The mains cord of an induction heater enters at the back, but its earth terminal must be in reach from the front once the hood is off. Design the bracket that carries the terminal's M4 stud and joins it electrically to the steel back plate.

Measure x from the centre line, y forward from the back plate's inner face, z up from the top of the transformer core's bottom limb. The limb lies between y 20 and 70. The earth wire, 3.2 mm thick, comes in at x −44, z 29.5 and must be held on its way. Wire and bracket together must not form a turn round the core. Keep 5 mm off the core. The hood's lower edge is at y 92, z 32.5; stay 6 mm below it. The stud is welded on, without a hole, and belongs near x −31, y 96, z 16.5, facing forward, with its nut tightened to 1.5 N m.

Two more 3.2 mm wires come down from the fuses at x −4.5, y 81.5 and need holding there too. 500 a year.

If the earth wire ran forward over the core and came back by another way, the two would make a turn round the iron. So the bracket runs back beside the wire, over the limb to the back plate.

It is a channel 20 mm wide with sides 9 mm high, folded from 1.5 mm stainless 304, which welds to the back plate and doesn't draw flux. The sides stiffen the first 70 mm. A 14 mm wide neck goes on to 96 mm and turns up into an 18 mm tab for the stud. With the floor 5.5 mm above the core, the tab ends 9 mm below the hood.

A wing on the neck reaches 36 mm to the right of the arm's middle, under the fuse wires. Arm and wing each have a 3 mm web between two slots for a cable tie, so a pull on the wires doesn't reach their terminals. The upper corners of the tab and the front ends of the sides are rounded to 4 mm.

The part in build123d (millimetres):

```python
"""Earth arm. It reaches from the back plate through the core's window beside the cord's earth wire, so that the two make no turn.

The origin is the arm's middle (x -31 in the brief) on the back plate's inner face, at the underside of the arm's floor (z 5.5 in the brief).
x runs to the right, seen from the front, and forward is -y. ARM_X, FUSE_X and the ties' x count from the centre line;
BACK_Y, WING_Y and the ties' y count backward from the heater's front wall.
"""

from build123d import *

LENGTH = 366
SHEET = 1.5  # stainless sheet of the arm and of the back plate
BEND_R = 1.5
CORNER_R = BEND_R + SHEET
BACK_Y = LENGTH - SHEET  # inner face of the back plate
FUSE_X = (-17, 8)
ARM_X = -31
ARM_W = 20
ARM_H = 9
ARM_L = 96
ARM_NECK = 26
ARM_TAB_H = 18
WING_L, WING_W, WING_Y = 36, 14, 283  # a wing on its neck bears the wires from the fuses
TIE_SLOT, TIE_WEB = (6, 2.5), 3
ARM_TIES = {"earth": (ARM_X, 304, 90), "feed": (sum(FUSE_X) / 2, WING_Y, 90)}


def folded(plane, corners, t, r=BEND_R):
    """Section of bent sheet. The corners lie on its outer face and turn left."""
    outer = [Vector(c) for c in corners]
    normals = [Vector(0, 0, 1).cross(b - a).normalized() for a, b in zip(outer, outer[1:])]
    inner = [p + (m + n) * (t / (1 + m.dot(n))) for p, m, n in zip(outer, normals[:1] + normals, normals + normals[-1:])]
    with BuildSketch(plane) as section:
        Polygon(*outer, *inner[::-1], align=None)
        for points, radius in ((inner, r), (outer, r + t)):
            for p in points[1:-1]:
                fillet(section.vertices().sort_by_distance(p)[0], radius)
    return section.sketch


def tie_slots(ties, origin=(0, 0)):
    """The two slots of each tie bridge."""
    with BuildSketch() as slots:
        with Locations(*[Pos(x - origin[0], y - origin[1]) * Rot(0, 0, heading) for x, y, heading in ties.values()]):
            with GridLocations(0, TIE_WEB + TIE_SLOT[1], 1, 2):
                SlotOverall(*TIE_SLOT)
    return slots.sketch


half = ARM_W / 2
with BuildPart() as arm:
    extrude(folded(Plane.XZ, [(-half, ARM_H), (-half, 0), (half, 0), (half, ARM_H)], SHEET), amount=ARM_L - ARM_NECK)
    extrude(folded(Plane.YZ, [(-ARM_L, ARM_TAB_H), (-ARM_L, 0), (0, 0)], SHEET), amount=half - CORNER_R, both=True)
    fillet(arm.edges().filter_by(Axis.Y).group_by(Axis.Z)[-1], 4)
    fillet(arm.edges().filter_by(Axis.X).filter_by_position(Axis.Z, ARM_H, ARM_H).group_by(Axis.Y)[0], 4)
    with BuildSketch():
        with Locations((0, WING_Y - BACK_Y)):
            RectangleRounded(WING_L, WING_W, 3, align=(Align.MIN, Align.CENTER))
    extrude(amount=SHEET)
    extrude(tie_slots(ARM_TIES, (ARM_X, BACK_Y)), amount=SHEET, mode=Mode.SUBTRACT)

result = arm.part
```
